Design the plate that bolts a trailer's axle pivot under its chassis. There are two per trailer, so 300 a year.

Measure from the trailer's centreline (outboard) and the axle's centre (fore and aft).

- Above: a 5 mm chassis plate, which will be cut to your outline. Four M12 bolts at 345 and 484 outboard, 50 either side of the axle.
- A chassis tube drains through a 12 mm hole at 385 outboard, 50 ahead of the axle. Keep it open. One plate must fit both sides of the trailer.
- Below: a round steel housing, 55 in diameter, welded along your underside from 275 to 515 outboard.
- A stop plate is welded across your outer end, its inner face at 503.

The wheels push up with 6.2 kN at 730 outboard. Expect mud, water and stones.

The wheels' push acts well outboard of the plate, so it levers the inner end down off the chassis. About the outer end, the inner pair of bolts carries 6.2 x 227 / 158 = 8.9 kN, or 4.5 kN each.

Each bolt is 50 mm from the housing's line. Spread at 45 degrees, its pull bends a strip about 100 mm wide. In 8 mm plate that gives about 210 MPa, against 355 for S355. In 5 mm it would be about 540, so I take 8 mm S355, laser cut, welded to the housing and powder coated with it.

The plate is 136 x 224 mm. The width leaves 18 mm from bolt centre to edge. The length runs from the stop plate almost to the housing's inner end, for a long weld on each side. Two 16 mm holes, one each side of the axle, keep the drain open on whichever side the plate is fitted.

CAD program (FreeCAD, mm):

```python
"""Axle flange, drawn from its middle, 391 outboard on the axle's line. y points outboard, z up from the underside."""

import FreeCAD as App
import Part
from FreeCAD import Vector

HEAVY = 8
VENT = 16  # drain holes, wider than the chassis tube's own of 12
M12_HOLE = 13
FLANGE_W, FLANGE_L, FLANGE_Y, FLANGE_BOLT_X, FLANGE_BOLT_YS = 136, 224, 391, 50, (345, 484)
SIDE_Y = 385
SIDE_DRAIN_X = 50  # the side rails drain through the axle plates and flanges

t = HEAVY

plate = Part.makeBox(FLANGE_W, FLANGE_L, t, Vector(-FLANGE_W / 2, -FLANGE_L / 2, 0))
corners = [e for e in plate.Edges if e.BoundBox.ZLength > t / 2]
plate = plate.makeFillet(10, corners)

bolts = [(x, y - FLANGE_Y) for x in (-FLANGE_BOLT_X, FLANGE_BOLT_X) for y in FLANGE_BOLT_YS]
drains = [(x, SIDE_Y - FLANGE_Y) for x in (-SIDE_DRAIN_X, SIDE_DRAIN_X)]

holes = [Part.makeCylinder(M12_HOLE / 2, t, Vector(x, y, 0)) for x, y in bolts]
holes += [Part.makeCylinder(VENT / 2, t, Vector(x, y, 0)) for x, y in drains]

result = plate.cut(holes)
Part.show(result)
```
